A tracked robot's drive shaft needs its inner bearing held on the outside of a 5 mm side plate, so that its share of the track pull, allowed at 400 N, never reaches the gearbox behind. All positions count outward from the plate's outer face. The plate has a 55 mm H7 bore, whose inner 2 mm is filled by the gearbox's spigot; four M6 threads in the gearbox lie behind clearance holes on a 65 mm circle, at 45 degrees. The bearing is 15 × 32 × 9 mm, its outer face at 8.5 mm, where a 20 mm shaft collar begins. A 20 × 32 × 5 mm lip seal runs on that collar and must keep spray off the bearing. The bearing's inner ring is pressed onto the shaft from the gearbox side. The drive wheel's rim starts at 16 mm, and the track passes 56 mm from the axis. Make 400 a year.

Alignment decides this piece. A 54.98 mm pilot, 2.5 mm long, enters the same plate bore as the gearbox spigot, so bearing and gearbox share one centre; 0.5 mm remains between them.

It is turned from 6061-T6 aluminium. Boss, seat and pilot are cut in one chucking, the pilot and the flange's back with a grooving tool from behind the flange, so that seat and pilot run true to each other; a second chucking only faces and chamfers the pilot's end. The seat is 31.99 mm, a light press for the bearing, and takes the lip seal in the same bore, on the wet side. Behind the bearing a 2 mm lip with a 28 mm opening supports only the outer ring. A sleeve can reach the inner ring through that opening to press it onto the shaft.

The 42 mm boss leaves 5 mm of wall and ends at 14 mm, 2 mm short of the wheel. The 6 mm flange is milled to 60 mm square, with its corners on a 78 mm circle round the four 6.6 mm screw holes.

The part in build123d (millimetres):

```python
"""Gearbox housing."""

from math import cos, radians, sin
from build123d import *

CLEAR = {3: 3.4, 4: 4.5, 5: 5.5, 6: 6.6}
BEARINGS = {"6000": (10, 15.1, 26, 8), "6002": (15, 20.4, 32, 9), "6004": (20, 27, 42, 12)}  # bore, inner ring, outside, width
LEAD_IN = 0.5
HOUSING_GRIP = 0.01
SERVICE_PLAY = 0.02  # of the pilot in the plate's bore, on the diameter
HOUSING_D, HOUSING_FLATS, HOUSING_T, HOUSING_BOSS, HOUSING_L, HOUSING_PCD = 78, 60, 6, 42, 14, 65
PILOT_L = 4.5
END_SEAL_D = 28
END_SEAL_W = 4
BEARING_FLOOR = END_SEAL_W - PILOT_L
GEAR_SPIGOT = 55
GEAR_PILOT_L = 2.5
ON_BASE = (Align.CENTER, Align.CENTER, Align.MIN)
CUT = Mode.SUBTRACT


def polar(radius, angle, centre=(0, 0)):
    return (centre[0] + radius * cos(radians(angle)), centre[1] + radius * sin(radians(angle)))


def bolt_circle(pcd, start, centre=(0, 0)):
    return [polar(pcd / 2, start + 90 * k, centre) for k in range(4)]


def rod(d, z0, z1, mode=Mode.ADD):
    with Locations((0, 0, min(z0, z1))):
        Cylinder(d / 2, abs(z1 - z0), align=ON_BASE, mode=mode)


def holes(places, d, depth=None):
    with Locations(*places):
        Hole(d / 2, depth)


def rims(builder, *where):
    """The circular edges about z of these (diameter, height)."""
    return [e for e in builder.edges().filter_by(GeomType.CIRCLE) for d, z in where
            if abs(2 * e.radius - d) < 0.005 and (e.arc_center - Vector(0, 0, z)).length < 0.005]


HOUSING_SEAT = BEARINGS["6002"][2] - HOUSING_GRIP
hole = GEAR_SPIGOT
pilot_l = GEAR_PILOT_L

bore, pilot = HOUSING_SEAT, hole - SERVICE_PLAY
with BuildPart() as housing:
    rod(pilot, -pilot_l, 0)
    rod(HOUSING_D, 0, HOUSING_T)
    rod(HOUSING_BOSS, HOUSING_T, HOUSING_L)
    rod(END_SEAL_D, -pilot_l, HOUSING_L, CUT)
    rod(bore, BEARING_FLOOR, HOUSING_L, CUT)
    chamfer(rims(housing, (pilot, -pilot_l), (END_SEAL_D, -pilot_l), (bore, HOUSING_L), (HOUSING_BOSS, HOUSING_L), (HOUSING_D, HOUSING_T)), LEAD_IN)
    Box(HOUSING_FLATS, HOUSING_FLATS, 4 * HOUSING_L, mode=Mode.INTERSECT)
    holes(bolt_circle(HOUSING_PCD, 45), CLEAR[6])

result = housing.part
```
